Design the wheel for a 340 kg oil-filled electrical cabinet that two people push over concrete now and then.

- Four wheels each; 800 a year.
- It turns on a fixed steel journal of 15.9 mm diameter, greased by hand.
- The journal is 26.5 mm long between a 20 mm shoulder and a loose washer of 30 mm outside diameter.
- The journal's axis must stand 55 mm above the floor.
- The tank wall is 4 mm inboard of the shoulder.
- On an uneven floor two wheels may carry everything, up to 1,900 N on one.
- It stands loaded for years in a dusty workshop, and must not take a flat.

Standing under load for years rules out a soft tread, and slow, rare rolling needs no ball bearing. A plain cast-iron wheel does both jobs, running directly on the greased journal. The bore is 16 mm, and 1,900 N over 16 × 25 mm is only 4.8 MPa.

The axle height sets the diameter at 110 mm. The width is 26 mm, which leaves 0.5 mm of end float.

It is sand-cast, since 800 a year suits a simple pattern. Each side is dished 7 mm between a 34 mm hub and the rim, leaving a 12 mm web. This saves iron where it carries little. The dish walls lean 2 mm over their depth and meet the web in 3 mm radii, so the pattern draws cleanly from the sand.

Faces, tread and bore are turned, because they run against shoulder, washer, floor and journal. The tread's edges are rounded 5 mm so that they don't dig into the concrete when the cabinet is turned and the wheels scrub sideways. Over a step met head-on only the diameter helps.

The part in CadQuery (millimetres):

```python
"""Wheel. Cast with a dished web; tread, faces and bore are turned."""

import cadquery as cq

WHEEL_D = 110
WHEEL_W = 26
WHEEL_HUB_R, WHEEL_RIM_R, WHEEL_DISH, WHEEL_DRAFT = 17, 44, 7, 2
WHEEL_BORE = 16

# The hollow between hub and rim
wheel_dish = [
    (WHEEL_HUB_R, 0),
    (WHEEL_HUB_R + WHEEL_DRAFT, WHEEL_DISH),
    (WHEEL_RIM_R - WHEEL_DRAFT, WHEEL_DISH),
    (WHEEL_RIM_R, 0),
]

side = [(WHEEL_BORE / 2, 0.5), (WHEEL_BORE / 2 + 0.5, 0), *wheel_dish, (WHEEL_D / 2, 0)]
wheel = (
    cq.Workplane("XZ")
    .polyline(side + [(r, WHEEL_W - z) for r, z in side[::-1]])
    .close()
    .revolve(360, (0, 0, 0), (0, 1, 0))
)

# Corners at the foot of the dish, on both sides of the web
wheel = (
    wheel.edges("%CIRCLE")
    .filter(lambda e: WHEEL_DISH - 0.1 < e.Center().z < WHEEL_W - WHEEL_DISH + 0.1)
    .fillet(3)
)

# Edges of the tread
wheel = wheel.edges("%CIRCLE").edges(cq.selectors.RadiusNthSelector(-1)).fillet(5)

result = wheel
```
